We need the driven belt pulley for a robot's forearm roll axis, one per arm, 1,200 arms a year.

It bolts to the end of a reducer's hollow input shaft. From that end face, outward: the shaft is 32 mm outside and 19 mm inside, with six M3 threads on a 25.5 mm circle. A guide tube 18 mm across runs through the middle and must not be touched. A motor mount stands 13.5 mm from the face, and screw heads must clear it too.

The belt is HTD 3M, 6 mm wide. The motor's pulley has 24 teeth and flanges on both sides, which guide the belt. Our pulley must turn at two thirds of the motor's speed, up to 4,600 rpm, and pass about 0.7 N m. The space is dry and closed.

Two thirds of the speed means 24 × 1.5 = 36 teeth, 33.6 mm across the rim. The pull is small: 0.7 N m at 17.2 mm radius is 41 N. Aluminium 6061-T6 is ample and keeps the spinning mass low. The blank is turned, and the grooves are then milled.

A recess 2 mm deep and 32.03 mm across slips over the shaft and centres the pulley, so the screws only clamp. The collar round it is 37 mm across. The toothed part is 7 mm wide for the 6 mm belt and needs no outer flange, because the motor's pulley guides the belt.

The 19 mm bore matches the shaft and leaves 0.5 mm round the tube. Six 3.4 mm holes leave about 1 mm of metal under the grooves, the thinnest place. The end is 8.5 mm from the face; with M3 heads on it, 2 mm remains to the motor mount.

CAD program (build123d, mm):

```python
"""Roll pulley."""

import math
from typing import NamedTuple
from build123d import *

LEAD = 0.5  # lead-in chamfer
PITCH = {3: 0.5, 4: 0.7, 5: 0.8, 6: 1, 8: 1.25}
CLEAR = {3: 3.4, 4: 4.5, 5: 5.5, 6: 6.6, 8: 9}
DRILL_POINT = 140
UP = (0, 0, 1)


class Holes(NamedTuple):
    """Like holes that start at points on a face and run against its normal, out."""
    points: list
    out: tuple
    d: float
    depth: float
    kind: str = "drill"  # drill, tap or ream
    spot: tuple = None  # counterbore above the points: diameter, height
    fine: float = 0  # pitch, where it is not the coarse one
    sink: float = 0  # diameter of a countersink

    @property
    def pitch(self):
        return self.fine or PITCH[self.d]


def polar(circle, count, start=0, about=(0, 0)):
    turns = [math.radians(start + 360 * k / count) for k in range(count)]
    return [(about[0] + circle / 2 * math.cos(t), about[1] + circle / 2 * math.sin(t)) for t in turns]


def at_z(z, points):
    return [(x, y, z) for x, y in points]


class HollowUnit(NamedTuple):
    name: str
    od: float
    flange: float
    circle: float
    screw: int
    body: float
    depth: float
    out_z: float
    length: float
    bore: float
    shaft: float
    out_d: float
    out_circle: float
    in_d: float
    in_circle: float
    in_screw: int
    dowel: tuple  # circle and angle of the dowel in its output
    grams: tuple  # housing, output, input

    @property
    def in_z(self):
        return self.out_z + 1 - self.length


J1_UNIT = HollowUnit("strain wave reducer, hollow unit 32, 50 to 1, 76 N m, bore 36, nickel-plated, with grease ports", 147, 11, 132, 5, 115, 32.5, 25, 65.5, 36, 44, 97, 72, 54, 45, 4, (72, 15), (3010, 900, 400))
J4_UNIT = HollowUnit("strain wave reducer, hollow unit 17, 50 to 1, high torque, 21 N m, bore 19, sealed and greased for life", 84, 7, 74, 3, 64, 28.5, 20, 56.5, 19, 24, 54, 40, 32, 25.5, 3, (40, 15), (680, 200, 120))
HOLLOW_IN_SCREWS = 6
SEAT_PLAY = 0.03


class Tooth(NamedTuple):
    name: str
    pitch: float
    land: float  # from the pitch line in to the pulley's rim
    back: float
    groove: float  # diameter of its round bottom
    deep: float
    tip: float  # radius where a groove meets the rim
    width: float  # of the belt
    face: float  # between a pulley's flanges
    rim: float  # thickness of a flange


HTD5 = Tooth("HTD 5M", 5, 0.57, 1.1, 3.2, 2.2, 0.45, 12, 13, 1)
HTD3 = Tooth("HTD 3M", 3, 0.38, 0.8, 1.9, 1.3, 0.25, 6, 6.6, 0.7)
HTD_FLANK = 8  # degrees that a groove's flanks open


class Belt(NamedTuple):
    """An endless belt from the driven pulley at the origin to the motor's pulley along X."""
    tooth: Tooth
    driven: int
    driver: int
    teeth: int

    @property
    def radii(self):
        return [n * self.tooth.pitch / math.tau for n in (self.driven, self.driver)]

    @property
    def centres(self):
        (a, b), c = self.radii, self.teeth * self.tooth.pitch / 3
        for _ in range(20):
            slant = math.asin((a - b) / c)
            c = (self.teeth * self.tooth.pitch - math.pi * (a + b) - 2 * slant * (a - b)) / (2 * math.cos(slant))
        return c


J1_BELT = Belt(HTD5, 36, 24, 51)
J4_BELT = Belt(HTD3, 36, 24, 60)


class Turned(NamedTuple):
    outside: list
    inside: list = []
    seam: tuple = None  # a groove round the outside: middle, width, depth


def stepped(start, *steps):
    """A contour from a start height and (diameter, end height) steps."""
    heights = [start, *(z for _, z in steps)]
    return [point for (d, z), low in zip(steps, heights) for point in ((d, low), (d, z))]


PULLEY_RECESS = 2


def hollow_pulley(unit, belt, hub):
    """Z = 0 bears on the reducer's input shaft. The belt is guided by the flanges of the motor's pulley."""
    rim, end = 2 * (belt.radii[0] - belt.tooth.land), hub + belt.tooth.face + 0.4 * (belt.tooth is HTD3)
    return Turned(stepped(-PULLEY_RECESS, (unit.in_d + 5, hub), (round(rim, 2), end)), stepped(-PULLEY_RECESS, (unit.in_d + SEAT_PLAY, 0), (unit.bore, end)))


J1_PULLEY, J4_PULLEY = hollow_pulley(J1_UNIT, J1_BELT, 2), hollow_pulley(J4_UNIT, J4_BELT, 1.5)
J1_PULLEY_HOLES, J4_PULLEY_HOLES = (Holes(at_z(pulley.outside[-1][1], polar(unit.in_circle, HOLLOW_IN_SCREWS)), UP, CLEAR[unit.in_screw], pulley.outside[-1][1] + 1) for pulley, unit in ((J1_PULLEY, J1_UNIT), (J4_PULLEY, J4_UNIT)))


def spun(profile):
    """A solid turned about Z from (diameter, height) points."""
    return Solid.revolve(Face(Wire.make_polygon([(d / 2, 0, z) for d, z in profile])), 360, Axis.Z)


def drill_depth(holes):
    """Depth of the drill's full diameter."""
    return holes.depth + (2 * holes.pitch if holes.kind == "tap" else 1 if holes.kind == "ream" else 0)


def drill_size(holes):
    return round(holes.d - holes.pitch, 1) if holes.kind == "tap" else round(holes.d - 0.2, 1) if holes.kind == "ream" else holes.d


def point_length(d):
    return d / 2 / math.tan(math.radians(DRILL_POINT / 2))


def drill(*patterns):
    """Cuts hole patterns into the piece that is being built."""
    tools = []
    for holes in patterns:
        core, deep = drill_size(holes), drill_depth(holes)
        mouth = [(0, holes.spot[1]), holes.spot, (holes.spot[0], 0)] if holes.spot else [(0, 0)]
        mouth += [(holes.sink, 0), (holes.d, (holes.d - holes.sink) / 2)] if holes.sink else [(holes.d, 0)]
        step = [(core, -holes.depth), (core, -deep)] if holes.kind != "drill" else []
        tool = spun([*mouth, (holes.d, -holes.depth), *step, (0, -deep - point_length(core))])
        tools += [Plane(at, z_dir=holes.out) * tool for at in holes.points]
    add(tools, mode=Mode.SUBTRACT)


def eased(turned):
    """The closed half section of a turned piece, with a lead-in on every outer corner."""
    (_, low), (_, high) = turned.outside[0], turned.outside[-1]
    ring = turned.outside + (turned.inside[::-1] or [(0, high), (0, low)])
    points = []
    for before, at, after in zip(ring[-1:] + ring, ring, ring[1:] + ring[:1]):
        a, p, b = (Vector(d / 2, z) for d, z in (before, at, after))
        cut = min(LEAD, 0.4 * (p - a).length, 0.4 * (b - p).length)
        outer = (p - a).normalized().cross((b - p).normalized()).Z > 0.5 and at[0] > 0
        points += [(2 * q.X, q.Y) for q in ((p + (a - p).normalized() * cut, p + (b - p).normalized() * cut) if outer else (p,))]
    return points


def turn(turned):
    add(spun(eased(turned)))
    if turned.seam:
        (z, width, depth), d = turned.seam, max(d for d, _ in turned.outside)
        add(spun([(d - 2 * depth, z - width / 2), (d + 1, z - width / 2), (d + 1, z + width / 2), (d - 2 * depth, z + width / 2)]), mode=Mode.SUBTRACT)


def groove_wall(tooth, count):
    """The three arcs (start, middle, end) of the HTD groove that lies on X, from +Y to -Y: tip, bottom, tip. Straight flanks join them."""
    rim, r, flank = count * tooth.pitch / math.tau - tooth.land, tooth.groove / 2, math.radians(HTD_FLANK)
    centre, along, across = Vector(rim - tooth.deep + r, 0), Vector(math.cos(flank), math.sin(flank)), Vector(-math.sin(flank), math.cos(flank))
    foot = centre + across * (r + tooth.tip)
    hub = foot + along * (math.sqrt((rim - tooth.tip) ** 2 - foot.dot(across) ** 2) - foot.dot(along))
    tip = [hub + way.normalized() * tooth.tip for way in (hub, hub.normalized() - across, -across)]
    points = [(q.X, q.Y) for q in (*tip, centre + across * r)]
    points += [(rim - tooth.deep, 0), *((x, -y) for x, y in points[::-1])]
    return [points[k:k + 3] for k in (0, 3, 6)]


def grooves(tooth, count, low, height):
    """Cuts a timing pulley's grooves."""
    first, bottom, last = groove_wall(tooth, count)
    x, y = first[0]
    with BuildSketch() as gap:
        with BuildLine():
            for arc in (first, bottom, last):
                ThreePointArc(*arc)
            Line(first[2], bottom[0])
            Line(bottom[2], last[0])
            Polyline(last[2], (x + 1, -y), (x + 1, y), first[0])
        make_face()
    extrude([Pos(0, 0, low) * Rot(0, 0, 360 * k / count) * gap.face() for k in range(count)], height, dir=UP, mode=Mode.SUBTRACT)


turned = J4_PULLEY
belt = J4_BELT
holes = J4_PULLEY_HOLES

hub, end = turned.outside[1][1], turned.outside[-1][1]
with BuildPart() as pulley:
    turn(turned)
    grooves(belt.tooth, belt.driven, hub, end - hub)
    drill(holes)

result = pulley.part
```
